Five times a year we need a carrier that holds a battery down and bears a circuit board above it, in the sealed housing of an underwater vehicle. Four pillars, 40 mm high, stand on the housing's lid in a 109 × 32 mm rectangle and take M3 screws from above. Between them stands the pack, 70 × 56 × 38 mm and 310 g, with a 3 mm foam pad to be squeezed into the 2 mm left above it. The board measures 118 × 52 × 1.6 mm, uses the same four screws and sits on 4 mm spacers. The room is 60 mm wide. A jerk of 5 g makes the pack push up with 15 N, and nothing may short the board.

The part has to be stiff over the 109 mm between pillars, yet thin and insulating. Polycarbonate sheet of 1.5 mm is tough and can be routed and bent hot; a laser would char its edges.

Left flat, it would bow about 11 mm under 15 N at mid-span (E = 2,300 MPa). Two upturned edges make it a channel 11 mm high, and the same load bends it 0.2 mm. The squeezed pad may press harder than the jerk, but it is slack once the middle has risen 1 mm, so at least 3 of the 4 mm under the board stay free. The inside bend radius equals the sheet, 1.5 mm.

The channel is 56 mm wide outside, leaving 2 mm to each wall of the room, and 53 mm inside, so the 52 mm board lies between its edges. It is as long as the board, 118 mm. Four 3.4 mm holes match the pillars.

The model, in CadQuery:

```python
"""Tray. A channel that presses the battery down and carries the board, drawn with its length along Y."""

import cadquery as cq

LOW = (True, True, False)
CLEAR = {3: 3.4, 4: 4.5, 5: 5.5}
BOARD_L = 118
PILLAR_X = 54.5
PILLAR_Y = 16
TRAY_T = 1.5
TRAY_FLAT = 25
TRAY_LEG = 8

BEND_R = 2 * TRAY_T  # outside radius of the bends; the inside radius is TRAY_T
WIDTH = 2 * (TRAY_FLAT + BEND_R)
HEIGHT = BEND_R + TRAY_LEG

inside = (
    cq.Workplane("XY", origin=(0, 0, TRAY_T))
    .box(WIDTH - 2 * TRAY_T, BOARD_L, HEIGHT - TRAY_T, centered=LOW)
    .edges("|Y and <Z")
    .fillet(TRAY_T)
)

result = (
    cq.Workplane("XY")
    .box(WIDTH, BOARD_L, HEIGHT, centered=LOW)
    .edges("|Y and <Z")
    .fillet(BEND_R)
    .cut(inside)
    .faces("<Z")
    .workplane(origin=(0, 0, 0))
    .rarray(2 * PILLAR_Y, 2 * PILLAR_X, 2, 2)
    .hole(CLEAR[3])
)
```
